This part houses the main pivot of a lifting boom at the top of a welded column. The column's two 12 mm plates stand 100 mm apart inside, and their heads end 60 mm from the pivot axis. It holds two flanged bronze bushes for a 40 mm pin: seat 48 mm, 20 mm long, flange 2.5 mm. The boom's cheeks are 130 mm apart inside, and each side also needs a 1 mm shim and 0.5 mm of play. The joint carries 33 kN across the pin plus a 2.4 kN·m twist about the boom's length, turns slowly through 80°, and must take grease from behind, outdoors. 200 are needed a year.

The twist matters more than the direct load, so the bushes sit as far apart as the cheeks allow. Taking flanges, shims and play off 130 mm leaves a boss 122 mm long, with bush centres 104 mm apart. The worse bush then carries 16.5 + 2,400 / 104 = 40 kN, or 44 MPa on 40 × 22.5 mm, acceptable for slow turning.

The boss is S355 seamless tube, which welds readily to the column plates. Its 70 mm outside leaves an 11 mm wall around the seats and 25 mm of plate beyond it. Welding pulls the bore out of round, so the 48 mm bore is finished afterwards, straight through, and both seats share one axis. A hole for an M6 nipple enters at mid-length from behind and fills the room between the bushes with grease. All end edges have 1 mm chamfers, which lead the bushes in.

The model, in build123d:

```python
"""Pivot boss: z runs along the pivot axis from the boss's left end, x forward and y up, so the nipple, at 180 degrees, is behind."""

from build123d import *

PLATE = 12
LEAD_IN = 1
SHIM = 1
SEAT_L = 48
NIPPLE = 6
COLUMN_IN = 50
PIVOT_BOSS = 70
COLUMN_OUT = COLUMN_IN + PLATE
PIVOT_HALF = COLUMN_OUT - SHIM


def lathe_section(*points):
    """Half a section from (diameter, z); a third number chamfers that corner."""
    flat, cut = [Vector(p[0] / 2, p[1]) for p in points], []
    for k, point in enumerate(points):
        cut += [flat[k] + (flat[j % len(flat)] - flat[k]).normalized() * point[2] for j in (k - 1, k + 1)] if len(point) == 3 else [flat[k]]
    return Plane.XZ * Face(Wire.make_polygon(cut))


def holes(diameter, *places, depth=None):
    with Locations(*places):
        Hole(diameter / 2, depth)


def outward(x, at=(0, 0), sign=1):
    """A place at x, its z along +x (or -x)."""
    return Plane((x, *at), x_dir=(0, 1, 0), z_dir=(sign, 0, 0)).location


def boss(outside, bore, length):
    with BuildPart() as part:
        revolve(lathe_section((bore, 0, LEAD_IN), (outside, 0, LEAD_IN), (outside, length, LEAD_IN), (bore, length, LEAD_IN)))
    return part.part


PIVOT_NIPPLE = 180
outside = PIVOT_BOSS
bore = SEAT_L
length = 2 * PIVOT_HALF
nipple = PIVOT_NIPPLE

with BuildPart() as part:
    add(boss(outside, bore, length))
    holes(NIPPLE, Pos(0, 0, length / 2) * Rot(0, 0, nipple) * outward(outside / 2), depth=outside / 2)

result = part.part
```
